This piece carries the input shaft of a robot's wrist reducer, and keeps the reducer's grease in. Distances run outward along the wrist pivot from the wrist centre.

The forearm's cheek lies from 30.5 to 35 and has a 44 mm bore. The reducer sits against its inner face, with a matching 44 bore 1.8 deep and eight M3 threads on a 52 circle. The reducer's turning hub stands at 28, with a recess 26 across down to 25.5.

The 8 mm shaft has a collar ending at 26.5. It runs in two sealed, flanged ball bearings, 8 × 16 × 5 with flanges 18 × 1.1, one against the collar and one against a pulley that starts at 38.5. The belt starts at 40.5 and pulls up to 80 N at 43.5. Speed is 4,000 rpm. 800 a year.

Shaft, cheek and reducer must share one axis, so a single turned piece locates all three. C45 keeps the thin flange stiff.

A 44 mm pilot passes through the cheek and 1.5 mm into the reducer, which centres both. Its 16 mm bore runs straight through, 9.8 long. The bearings' flanges seat on its two ends, so it needs no inner shoulder, and it is cut in the same chucking as the pilot. With the bearings' middles 7 mm apart, the belt loads the outer one with 80 × 14.5 / 7 = 166 N.

The flange is 60 across and 2.4 thick, which fills the space between the cheek and the outer bearing's flange. Eight M3 screws go through it and the cheek into the reducer, so they hold both. A groove in the pilot takes a 1.5 mm O-ring for the grease, and a 22 mm nose reaches into the hub's recess to support the inner bearing. The O-ring closes only the gap between pilot and cheek. The reducer's face needs a thin coat of liquid sealant where it meets the cheek, or grease creeps out through that joint and the screw holes.

The part in CadQuery (millimetres):

```python
"""J5 bearing housing."""

import cadquery as cq

CLEAR = {2: 2.4, 2.5: 2.9, 3: 3.4, 4: 4.5, 5: 5.5, 6: 6.6, 8: 9}
O_GROOVE_W = 2
O_GROOVE_H = 1.15
PILOT_PLAY = 0.02

SLOT = 61
TRAY_Y = 35

J5_INNER = 52
J5_BORE = 44
J5_RING = 60

BEARING_D = 16
BEARING_FLANGE_W = 1.1
BEARING_END = 38.5
BEARING_SEAT = BEARING_END - BEARING_FLANGE_W
J5_SHAFT = (16.5, 25.5, 26.5)


def bearing_bore(start):
    r = (BEARING_D + PILOT_PLAY / 2) / 2
    return [(r + 0.3, BEARING_SEAT), (r, BEARING_SEAT - 0.3), (r, start + 0.3), (r + 0.3, start)]


def seal_groove(d, z):
    r, w = d / 2, O_GROOVE_W / 2
    return [(r, z - w), (r - O_GROOVE_H, z - w), (r - O_GROOVE_H, z + w), (r, z + w)]


J5_HOUSING_END = J5_SHAFT[2] + BEARING_FLANGE_W
J5_SEAL_Z = 32.5
J5_HOUSING = [
    (11, J5_HOUSING_END),
    (11, SLOT / 2 - 1.5),
    (J5_BORE / 2 - 0.4, SLOT / 2 - 1.5),
    (J5_BORE / 2, SLOT / 2 - 1.1),
    *seal_groove(J5_BORE, J5_SEAL_Z),
    (J5_BORE / 2, TRAY_Y),
    (J5_RING / 2, TRAY_Y),
    (J5_RING / 2, BEARING_SEAT),
    *bearing_bore(J5_HOUSING_END),
]

housing = (
    cq.Workplane("XZ")
    .polyline(J5_HOUSING)
    .close()
    .revolve(360, (0, 0), (0, 1))
    .faces(">Z")
    .workplane(origin=(0, 0, BEARING_SEAT))
    .polarArray(J5_INNER / 2, 0, 360, 8)
    .hole(CLEAR[3])
)

result = housing
```
